A cart for 10 t tractors carries the front axle on two pad rows outside its main beams. This cross member holds up the middle of both rows. Datum: the middle of its top face, at deck level; x across, z up.

- Two upright main beams, 40 mm thick and centred at x = ±270, support it. They may be notched from above.
- Rails 70 wide and 120 high end against its front and rear faces at x = ±460, tops flush.
- With the axle right above it, 19.6 kN presses down at each of x = ±470.
- Cables pass beneath, inside the beams; their tops reach z = -124.
- An M5 screw comes down at x = 0 to hold the deck strip.
- Indoor plant, 24 a year.

Each load acts 200 mm outside its beam's centre, so the bar sees 19.6 x 0.2 = 3.9 kN m all the way between the beams. A 50 x 120 flat of S355 has a section modulus of 120,000 mm³, which gives 33 MPa.

The 120 mm depth matches the rails, so their whole end can be welded, and it stays 4 mm above the cables. A 130 mm bar would touch them.

The bar is sawn to 1,034 mm. Its ends stand 22 mm beyond the rails' outer faces, which leaves room for a fillet weld there. No other shaping is needed: the beams take the notches, and this bar stays whole where it is bent most. The one M5 hole, 12 mm deep in the top, is drilled and tapped after welding, so it lines up with the deck.

The model, in OpenSCAD:

```openscad
// Mid bar.

$fn = 96;

BAR_R = 3;
BODY = 517;
BAR_T = 50;
BAR_H = 120;
PITCH = 0.8;  // M5
DRILL_POINT = 118;
eps = 0.01;

// A blind thread, with the tap drill's hole and point below it.
module tapped(m, depth) {
    core = m - PITCH;
    deep = depth + ceil(2 * PITCH);
    rotate_extrude()
        polygon([
            [0, eps],
            [m / 2, eps],
            [m / 2, -depth],
            [core / 2, -depth],
            [core / 2, -deep],
            [0, -deep - core / 2 / tan(DRILL_POINT / 2)]
        ]);
}

difference() {
    rotate([90, 0, 90])
        linear_extrude(height = 2 * BODY, center = true)
            translate([0, -BAR_H / 2])
                offset(r = BAR_R)
                    square([BAR_T - 2 * BAR_R, BAR_H - 2 * BAR_R], center = true);
    tapped(5, 12);
}
```
